Job: the main layer of an upper-arm cuff that holds a child's forearm prosthesis on. It spreads the straps' pull over the arm, and the pad, edge trim and straps are sewn to it.

Measure heights from the elbow's axis, radii and angles (from the front, toward the outer side) about the cuff's centre line. Inside sits a pad of 30.5 mm outer radius, up to 93 mm high and open from 174° to 186°. Outside, webbing lies at 33.5 mm radius, up to 94 mm. M3 screws with 5.7 mm heads pass at 310° and 35°, height 88, and at 98°, height 63; a driver with a 4 mm shank comes straight across the arm to each.

A tension dial's housing intrudes on the outer side as far as 30.7 mm from the arm's middle. It is 25.2 mm square, 82 mm up, with its centre 2.5 mm ahead of the cuff's. Sweat and washing; 200 a year.

Between pad and webbing there are exactly 3 mm, so this layer is 3 mm foam. Its cloth facing takes the stitches, which would tear out of bare foam. It is cut flat and formed warm round a mandrel, and runs 348° round the arm, with its opening in line with the pad's.

It reaches from 52.5 to 94 mm, level with the webbing at the top. The dial's housing would press the foam into the arm, so a notch is cut from the upper edge down to 68.5 mm, between 60° and 112°. That clears the square housing below and on both sides, and the strip left under it keeps the cuff in one piece.

The screw holes are 6 mm, so the heads sink into the foam and clamp only the webbing; foam under a head would creep and loosen the screw. Opposite each is a 5 mm hole for the driver.

The part in CadQuery (millimetres):

```python
"""Cuff."""

import cadquery as cq

DRIVER_D = 5  # holes across the arm from the cuff's screws let a straight driver in
CUFF = (30.5, 3, 52.5, 94, 186, 348)
CUFF_NOTCH = (60, 52, 68.5)  # first angle, sweep and lower edge of the room for the dial
STRAP_SCREWS, PATCH_SCREWS = [(310, 88), (35, 88)], [(98, 63)]
CUFF_HEAD_D = 6


def wrap(radius, thickness, low, top, first, sweep):
    """A strip rolled about Z."""
    return (
        cq.Workplane("XZ")
        .polyline([(radius, low), (radius + thickness, low), (radius + thickness, top), (radius, top)])
        .close()
        .revolve(sweep, (0, 0, 0), (0, 1, 0))
        .rotate((0, 0, 0), (0, 0, 1), first)
    )


CUFF_SCREWS = STRAP_SCREWS + PATCH_SCREWS


def across_arm(screws):
    """Where a driver for these screws of the cuff comes in."""
    return [(angle + 180, z) for angle, z in screws]


def cuff_holes(screws, d, drivers):
    """Angle, height and diameter of a layer's holes: one of d at each of the screws, and one across the arm from each of the drivers'."""
    return [(*place, d) for place in screws] + [(*place, DRIVER_D) for place in across_arm(drivers)]


FOAM_HOLES = cuff_holes(CUFF_SCREWS, CUFF_HEAD_D, CUFF_SCREWS)

radius, thickness, _, top = CUFF[:4]
first, sweep, low = CUFF_NOTCH
layer = wrap(*CUFF).cut(wrap(radius - 1, thickness + 2, low, top + 1, first, sweep))
for angle, z, d in FOAM_HOLES:
    bore = (
        cq.Workplane("YZ", origin=(radius - 2, 0, z))
        .circle(d / 2)
        .extrude(thickness + 3)
        .rotate((0, 0, 0), (0, 0, 1), angle)
    )
    layer = layer.cut(bore)

result = layer
```
